A pool-cleaning robot runs on two pairs of rollers. Each pair turns on one fixed axle. Distances are from the axle's middle, the same both ways.

- Middle support: a plastic plate 9 mm thick with a 9.9 mm bore. It alone must hold the axle while the rollers are slid on.
- Rollers: plain bushes for a 10 mm journal, at 6 to 16 mm and 167 to 177 mm.
- Ends: a plastic side plate with a socket, 10.5 narrowing to 10.2 mm, from 181 to 194.5 mm. An 8.65 mm hole goes on to the outer face at 198 mm.
- Each side plate is held from outside under a 12 mm wide M6 washer and comes off for service. Tightening must not crush the plastic.
- Load: 400 N in any direction at each outer bush (pull of belt and track, and the robot's weight).
- Chlorinated water with sand.
- 4,000 a year.

The bushes fix the outside at 10 mm, and their wear calls for a ground surface. I use 316 tube with a 5 mm bore, because 5 mm is the tapping size for M6: both ends can be threaded 16 mm deep with no drilling.

The side plate's socket is tightest at its far end, so at worst it bears there, 22.5 mm from the bush's middle. With 400 N the bending moment is about 8 N m. The tube's section modulus is 92 mm³, so the stress is 87 MPa, well below the yield of 316.

Each end is turned down to 8.4 mm over the last 3.5 mm. This neck passes through the side plate and ends flush with its face at 198 mm, so the washer tightens on steel, and the shoulder at 194.5 mm keeps the plate from moving inward. The neck leaves 1.2 mm of wall outside the thread.

The full 10 mm is 0.1 mm larger than the middle bore, which gives the press fit for assembly. Chamfers of 0.3 mm lead it in.

The model, in FreeCAD:

```python
"""Axle."""

import FreeCAD as App
import Part
from FreeCAD import Vector

AXLE_D = 10
AXLE_X = 198
AXLE_BORE, AXLE_THREAD, AXLE_CHAMFER = 5, 16, 0.3  # ground tube, tapped M6 at each end
AXLE_NECK, AXLE_SHOULDER = 8.4, 194.5  # the neck passes the side plate, so that the screw tightens on steel


def boss(d, root, tip):
    """A round boss or cored hole along z, d across."""
    return Part.makeCylinder(d / 2, abs(tip - root), Vector(0, 0, min(root, tip)))


def edges_at(part, z, radius):
    """The circles of that radius that lie at that height."""
    return [
        e
        for e in part.Edges
        if isinstance(e.Curve, Part.Circle)
        and abs(e.CenterOfMass.z - z) < 0.01
        and abs(e.Curve.Radius - radius) < 0.01
    ]


axle = boss(AXLE_D, -AXLE_SHOULDER, AXLE_SHOULDER)
axle = axle.fuse(boss(AXLE_NECK, -AXLE_X, AXLE_X)).removeSplitter()
for s in (-1, 1):
    edges = edges_at(axle, s * AXLE_X, AXLE_NECK / 2) + edges_at(axle, s * AXLE_SHOULDER, AXLE_D / 2)
    axle = axle.makeChamfer(AXLE_CHAMFER, edges)
    axle = axle.cut(boss(6, s * AXLE_X, s * (AXLE_X - AXLE_THREAD)))
axle = axle.cut(boss(AXLE_BORE, -AXLE_X, AXLE_X)).removeSplitter()

result = axle
Part.show(result)
```
